A servo motor turns a robot's forearm through one pair of spur gears and a reducer. This is the gear on the motor.

- Motor shaft: 19 mm, with a shoulder 5 mm and its end 35 mm from the motor's flange; key 6 mm wide, standing 2.5 mm over the shaft, from 8 to 32 mm.
- Mating wheel: module 1.5, 48 teeth, 20° pressure angle, hardened; 63 mm between centres; its teeth lie 39 to 53 mm from the flange.
- Housing bore round the gear: 60 mm, 57 mm deep from the flange.
- Torque 4.5 N m at the peak, in both directions; up to 5330 rpm.
- Runs in grease. Play in the teeth shows at the tool, so keep it small, but the pair must never jam.
- The gear must not creep along the shaft.
- Yearly need: 500.

The centres and the wheel leave 2 × 63 / 1.5 - 48 = 36 teeth. Their tips measure 57 mm, 1.5 mm clear of the bore all round.

The wheel's teeth begin 4 mm beyond the end of the shaft. So the gear has a hub 34 mm across and 34 long that sits on the shaft and carries the 14 mm wide teeth in front of it, 48 mm in all.

The peak puts only 4.5 / 0.027 = 167 N on a tooth, so wear at 5330 rpm counts more than strength. I choose 16MnCr5, hobbed, case-hardened and ground: a hard flank over a tough core. The teeth are 0.08 mm thinner than nominal, enough play for grease and small errors of centre distance.

A keyway drives it. An M5 set screw, 16 mm from the hub's end, presses on the key and stops the gear from creeping. A lead-in of 0.5 mm helps it onto the shaft.

The part in CadQuery (millimetres):

```python
"""J4 pinion, the gear on the motor. z = 0 is the hub's end, which sits on the shaft's shoulder, 5 mm from the motor's flange; +z points away from the motor."""

import math
import cadquery as cq

LEAD = 0.5  # lead-in of seats and spigots
KEY = {19: (6, 2.5)}  # DIN 6885: width (h9, in a JS9 keyway), height over the shaft
KEY_ROOM = 0.2


def polar(r, angle):
    return r * math.cos(math.radians(angle)), r * math.sin(math.radians(angle))


def half_tooth(module, teeth, radius, backlash):
    """Half the angle that an involute tooth of 20 degrees spans at this radius."""
    involute = lambda a: math.tan(a) - a
    pitch_radius, pressure = module * teeth / 2, math.radians(20)
    at = math.acos(min(1, pitch_radius * math.cos(pressure) / radius))
    return math.degrees((math.pi * module / 2 - backlash) / (2 * pitch_radius) + involute(pressure) - involute(at))


def toothed(plane, teeth, flank):
    """A wheel's outline from three (radius, half angle) points of a flank, root to tip. A tooth stands on +x."""
    outline = plane
    for k in range(teeth):
        mid = 360 * k / teeth
        up, down = ([polar(r, mid + s * a) for r, a in flank] for s in (-1, 1))
        outline = outline.lineTo(*up[0]) if k else outline.moveTo(*up[0])
        outline = outline.threePointArc(up[1], up[2]).lineTo(*down[2]).threePointArc(down[1], down[0])
    return outline.close()


def spur_teeth(module, teeth, start, end, backlash):
    radii = [module * (teeth / 2 + k) for k in (-1.25, 0, 1)]
    flank = [(r, half_tooth(module, teeth, r, backlash)) for r in radii]
    return toothed(cq.Workplane("XY", origin=(0, 0, start)), teeth, flank).extrude(end - start)


J4_MODULE, J4_TEETH, J4_WIDTH, J4_BACKLASH = 1.5, (36, 48), 14, 0.08
PINION_HUB, PINION_LENGTH = 34, 48
GEAR_SCREW = 5
teeth = J4_TEETH[0]
hub = PINION_HUB
length = PINION_LENGTH
shaft = 19

gear = (
    cq.Workplane("XY")
    .circle(hub / 2)
    .extrude(length - J4_WIDTH)
    .union(spur_teeth(J4_MODULE, teeth, length - J4_WIDTH, length, J4_BACKLASH))
    .cut(cq.Workplane("XY").circle(shaft / 2).extrude(length))
    .faces("<Z")
    .edges(cq.selectors.RadiusNthSelector(0))
    .chamfer(LEAD)
)

key_width, key_height = KEY[shaft]
key_bottom, key_top = shaft / 2 - 1.5, shaft / 2 + key_height + KEY_ROOM
keyway = (
    cq.Workplane("XY")
    .center((key_bottom + key_top) / 2, 0)
    .rect(key_top - key_bottom, key_width)
    .extrude(length)
)
tap = cq.Workplane("YZ", origin=(hub / 2, 0, 16)).circle(GEAR_SCREW / 2).extrude(-8)

result = gear.cut(keyway).cut(tap)
```
